Holds one gearmotor under the circuit board of a small classroom robot. Datum: on the motor's axis, midway between the board's two fixing holes; x to the wheel, z up, mm.

- Board: underside at z = 5, 2 thick, with 2.2 holes for M2 × 6 screws from above at (0, ±9.5).
- Motor can: 12 wide, 10 high over its flats, x = −2.5 to 12.5, top against the board.
- Open gearbox beyond: plates at x = 12.5 to 13.3 and from 15.3, free between them at the bottom within y = ±2.6.
- A stick-on rubber foot, 6 across and 2 high, takes up the play.
- An M3 deck screw or its nut must reach the board at (6.5, 9) on one side of the robot, (6.5, −9) on the other.
- Two 1.2 mm wires leave the motor's back and need strain relief by a 2.5 mm cable tie.
- Stay above z = −12, tie included.
- Lifting by the wheel: 30 N up at x = 27.5.
- 300 a year, left and right together.

Lifted by its wheel, the motor pivots on the front end of the can's seat against the board, and its back pushes down with about 30 N. So this is a saddle under the can, with an ear at each board hole.

At 300 a year I print it solid in PETG, floor down. The flanks rise at 45° and need no support; tongue and tail bend along their layers. The hook, pushed along x, bends across them, but stands only 1.2 mm above the tongue.

The foot sits in a 7.4 mm pocket, squeezed by 0.4 mm, over a 3.6 mm floor. With an estimated 35 N from the foot, the floor sees 65 N. Even a strip as wide as the 7 mm ears stays at 65 × 19 / 4 / 15.1 = 20.4 MPa.

Cheeks 4.3 mm thick guide the can with 0.2 mm play. A hook 1.6 mm long stands between the gearbox plates and stops the motor sliding. Notches of 6.4 mm on both sides free the deck screw, so one shape serves left and right. Each ear takes a 4 mm M2 heat-set insert. The tail has a 6.2 mm waist for the tie.

CAD program (CadQuery, mm):

```python
"""Motor bracket. A saddle that is screwed solid to the board. Origin: on the motor's axis, between the screws; x points to the wheel."""

import cadquery as cq

CORNER_HOLES = 88  # square of the four free M3 holes for add-on decks
INSERT_D = 3
INSERT_HOLE_L = 5.6
LEAD_IN = 0.4
MOTOR_W, MOTOR_H = 12, 10
GEARBOX_L = 9
PLATE_T = 0.8
MID_PLATE = 5.4  # behind the front face
AXLE_Y = 35
MOTOR_X = 59  # front face of each gearbox
BRACKET_FLOOR = 3.6  # under the rubber pad
BRACKET_W, BRACKET_SOLE_W = 21, 12  # over the cheeks that hold the can fore and aft, and across the sole
BRACKET_PLAY = 0.2  # round the can and each side of the gearbox's rear plate
BRACKET_SCREW_X, BRACKET_SCREWS = 37.5, 19
EAR_D = 7
CORNER_ROOM = 3.5  # under the board, for a nut at the corner hole
NOTCH_D, NOTCH_Z = 6.4, -5  # an M3 screw's head, a stud or a driver passes to that hole; the wall is open above NOTCH_Z
PAD_H = 2
PAD_SQUEEZE = 0.2
PAD_X = 2
POCKET_D = 7.4
TONGUE_W, HOOK_W, HOOK_UP = 7, 4.4, 1  # the hook stands between the gearbox's rear plates
TAIL_L, TAIL_W, TAIL_T, WAIST_W = 18, 8.4, 6, 6.2  # the motor's wires are tied to this tail
TIE_X = -15
TIE_W = 2.5
PAD_Z = -MOTOR_H / 2 - PAD_H * (1 - PAD_SQUEEZE)
BRACKET_BOTTOM = PAD_Z - BRACKET_FLOOR


def insert_hole():
    """Origin: the middle of its mouth."""
    r = INSERT_D / 2
    return (
        cq.Workplane("XZ")
        .polyline([(0, 0), (r + LEAD_IN, 0), (r, -LEAD_IN), (r, -INSERT_HOLE_L), (0, -INSERT_HOLE_L)])
        .close()
        .revolve(360, (0, 0, 0), (0, 1, 0))
    )


def can_outline(grow=0.0):
    return cq.Sketch().circle(MOTOR_W / 2 + grow).rect(2 * MOTOR_W, MOTOR_H + 2 * grow, mode="i")


plate = MOTOR_X - GEARBOX_L - BRACKET_SCREW_X  # back of the gearbox
front, hook, tip = plate - BRACKET_PLAY, plate + PLATE_T + BRACKET_PLAY, MOTOR_X - MID_PLATE - PLATE_T - BRACKET_PLAY - BRACKET_SCREW_X
top, seat = MOTOR_H / 2, -MOTOR_H / 2 - BRACKET_PLAY
half, reach, sole = MOTOR_W / 2 + BRACKET_PLAY, (BRACKET_SCREWS + EAR_D) / 2, BRACKET_SOLE_W / 2
knee = BRACKET_BOTTOM + reach - sole
corner_x, corner_y = CORNER_HOLES / 2 - BRACKET_SCREW_X, CORNER_HOLES / 2 - AXLE_Y
hole = insert_hole()

bracket = cq.Workplane("XY", origin=(-EAR_D / 2, 0, BRACKET_BOTTOM)).box(
    front + EAR_D / 2, BRACKET_W, top - CORNER_ROOM - BRACKET_BOTTOM, centered=(False, True, False)
)

# round-bottomed window beside the board's corner hole
window = (
    cq.Workplane("XZ")
    .center(corner_x, NOTCH_Z + MOTOR_H / 2)
    .slot2D(MOTOR_H, NOTCH_D, 90)
    .extrude(reach, both=True)
)
bracket = bracket.cut(window)

# ears
ears = (
    cq.Workplane("XY", origin=(0, 0, BRACKET_BOTTOM))
    .slot2D(BRACKET_SCREWS + EAR_D, EAR_D, 90)
    .extrude(top - BRACKET_BOTTOM)
)
bracket = bracket.union(ears)

# the flanks rise at 45 degrees
flanks = (
    cq.Workplane("YZ")
    .polyline([(-reach, top), (-reach, knee), (-sole, BRACKET_BOTTOM), (sole, BRACKET_BOTTOM), (reach, knee), (reach, top)])
    .close()
    .extrude(front, both=True)
)
bracket = bracket.intersect(flanks)

# seat of the can
can = can_outline(BRACKET_PLAY).push([(0, MOTOR_H / 2)]).rect(2 * half, MOTOR_H).reset().clean()
bracket = bracket.cut(cq.Workplane("YZ").placeSketch(can).extrude(front, both=True))

# tongue and hook
bracket = bracket.union(
    cq.Workplane("XY", origin=(front, 0, BRACKET_BOTTOM)).box(
        tip - front, TONGUE_W, seat - BRACKET_BOTTOM, centered=(False, True, False)
    )
).union(
    cq.Workplane("XY", origin=(hook, 0, BRACKET_BOTTOM)).box(
        tip - hook, HOOK_W, HOOK_UP - MOTOR_H / 2 - BRACKET_BOTTOM, centered=(False, True, False)
    )
)

# tail, with a waist for the tie
tail = (
    cq.Sketch()
    .push([(-(TAIL_L + EAR_D / 2) / 2, 0)])
    .rect(TAIL_L - EAR_D / 2, TAIL_W)
    .reset()
    .push([(TIE_X, 0)])
    .rect(TIE_W + 0.5, TAIL_W, mode="s")
    .rect(TIE_W + 0.5, WAIST_W)
    .reset()
    .clean()
)
bracket = bracket.union(cq.Workplane("XY", origin=(0, 0, BRACKET_BOTTOM)).placeSketch(tail).extrude(TAIL_T))

bracket = bracket.cut(cq.Workplane("XY", origin=(PAD_X, 0, PAD_Z)).circle(POCKET_D / 2).extrude(MOTOR_H))

# a notch in each side, so that one piece serves left and right
notches = (
    cq.Workplane("XY")
    .pushPoints([(corner_x, -corner_y), (corner_x, corner_y)])
    .circle(NOTCH_D / 2)
    .extrude(1.5 * MOTOR_H, both=True)
)
bracket = bracket.cut(notches)

for y in (-BRACKET_SCREWS / 2, BRACKET_SCREWS / 2):
    bracket = bracket.cut(hole.translate((0, y, top)))

result = bracket
```
